This compound gear is the first reduction after a servo's motor and runs at 9,750 rpm on a fixed 0.992 mm pin. Heights start at the thrust pad it stands on.

A 10-tooth motor pinion, 5.0 mm away and reaching from below the pad to 0.95 mm, drives it at 4 : 1. It drives a 47-tooth wheel 5.7 mm away, at 0.7 to 1.3 mm, at 4.7 : 1. Both meshes have module 0.2, a 25° pressure angle and 0.05 mm backlash; pinions are shifted +0.2 and wheels -0.2. A slower gear, 8.88 mm across, rests on its upper end at 1.5 mm and must not touch its teeth. At stall it passes on about 12 mN m. The shop has no hob under module 0.3 and cannot grind bores this small; 10,000 a year are needed.

The ratios call for a 40-tooth wheel and a 10-tooth pinion. With no hob for module 0.2, I mould both in one piece of 16MnCr5, with the bore in the same mould half so that the teeth run true to it. It is case-hardened, since it runs fastest on a plain bore. The bore is broached to 1.0 mm before hardening.

The wheel is 0.5 mm thick, which leaves 0.2 mm under the next wheel. The pinion's teeth continue to 1.4 mm and cover that wheel fully.

Above them a collar 1.5 mm across and 0.1 mm high carries the slower gear. It is smaller than the 1.58 mm root circle, so the tooth ends never touch that gear.

About 12 N acts on the pinion's teeth, and 0.29 mm of steel remains between root and bore. Both ends are ground to length.

The model, in build123d:

```python
"""First gear."""

import math
from build123d import *

CUP_H = 8.1
MIDDLE_H = 11.3
SPIGOT_H = 0.5
MESH_1 = (0.2, 10, 40, 0.5, 0.05)
MESH_2 = (0.2, 10, 47, 0.6, 0.05)
SHIFT, PRESSURE_ANGLE = 0.2, 25  # pinions are shifted out and wheels in
PINION_THINNING = 0.005  # the pinion's share of the backlash
WHEEL_GAP = 0.2
THRUST_D, THRUST_L = 1.5, 0.1  # keeps the first pinion's teeth off the third gear
TOOTH_CHAMFER = 0.1
PIN_BORE = 1
PAD_H = 0.2
LOW_SEAM = CUP_H
HIGH_SEAM = LOW_SEAM + MIDDLE_H
DECK_Z = HIGH_SEAM + SPIGOT_H
WHEEL_1_Z = DECK_Z + PAD_H
WHEEL_2_Z = WHEEL_1_Z + MESH_1[3] + WHEEL_GAP
WHEEL_3_Z = WHEEL_2_Z + MESH_2[3] + WHEEL_GAP
GEAR_1_L = WHEEL_3_Z - WHEEL_1_Z
UP = (Align.CENTER, Align.CENTER, Align.MIN)
DOWN = (Align.CENTER, Align.CENTER, Align.MAX)
ABOVE = [0, 0, 1]


def tip_diameter(module, teeth, shift):
    return module * (teeth + 2 + 2 * shift)


def tooth_gaps(module, teeth, shift, thinning, angle=PRESSURE_ANGLE, turn=0):
    """The gaps of an involute gear, with a tooth on +X until it is turned. Each root is one round, tangent to both flanks."""
    alpha, pitch_r = math.radians(angle), module * teeth / 2
    base_r, root_r = pitch_r * math.cos(alpha), pitch_r - module * (1.25 - shift)
    end_r = tip_diameter(module, teeth, shift) / 2 + 0.02
    half_tooth = (module * (math.pi / 2 + 2 * shift * math.tan(alpha)) - thinning) / (2 * pitch_r) + math.tan(alpha) - alpha

    def flank_point(r):
        """x, y and the flank's slope at this radius."""
        roll = math.acos(min(base_r / r, 1))
        half_gap = math.pi / teeth - half_tooth + math.tan(roll) - roll
        return r * math.cos(half_gap), r * math.sin(half_gap), half_gap + roll

    low, foot_r = root_r, end_r
    while foot_r - low > 1e-6:
        r = (low + foot_r) / 2
        x, y, slope = flank_point(r)
        low, foot_r = (r, foot_r) if x - y * (1 - math.sin(slope)) / math.cos(slope) < root_r else (low, r)
    flank = [flank_point(foot_r + (end_r - foot_r) * (k / 6) ** 1.5)[:2] for k in range(7)]
    with BuildSketch() as gap:
        with BuildLine():
            for side in (1, -1):
                Spline(*[(x, side * y) for x, y in flank])
            for (x, y), r in ((flank[0], root_r), (flank[-1], end_r)):
                ThreePointArc((x, y), (r, 0), (x, -y))
        make_face()
    with BuildSketch() as gaps:
        with PolarLocations(0, teeth, start_angle=180 / teeth + turn):
            add(gap.sketch)
    return gaps.sketch


def pinion_d(mesh):
    return tip_diameter(mesh[0], mesh[1], SHIFT)


def wheel_d(mesh):
    return tip_diameter(mesh[0], mesh[2], -SHIFT)


def pinion_gaps(mesh):
    """One gap faces -X."""
    module, teeth = mesh[:2]
    return tooth_gaps(module, teeth, SHIFT, PINION_THINNING, turn=0 if teeth % 2 else 180 / teeth)


def wheel_gaps(mesh):
    module, _, teeth, _, backlash = mesh
    return tooth_gaps(module, teeth, -SHIFT, backlash - PINION_THINNING)


driven = MESH_1
driving = MESH_2
length = GEAR_1_L
bore_d = PIN_BORE
thrust_l = THRUST_L

face = driven[3]
with BuildPart() as wheel:
    Cylinder(wheel_d(driven) / 2, face, align=UP)
    extrude(wheel_gaps(driven), face, dir=ABOVE, mode=Mode.SUBTRACT)
with BuildPart() as gear:
    Cylinder(pinion_d(driving) / 2, length - thrust_l, align=UP)
    chamfer(gear.edges().group_by(Axis.Z)[-1], TOOTH_CHAMFER)
    extrude(pinion_gaps(driving), length, dir=ABOVE, mode=Mode.SUBTRACT)
    add(wheel.part)
    with Locations((0, 0, length)):
        if thrust_l:
            Cylinder(THRUST_D / 2, thrust_l, align=DOWN)
        Hole(bore_d / 2)
    Cone(bore_d / 2 + TOOTH_CHAMFER, bore_d / 2, TOOTH_CHAMFER, align=UP, mode=Mode.SUBTRACT)

result = gear.part
```
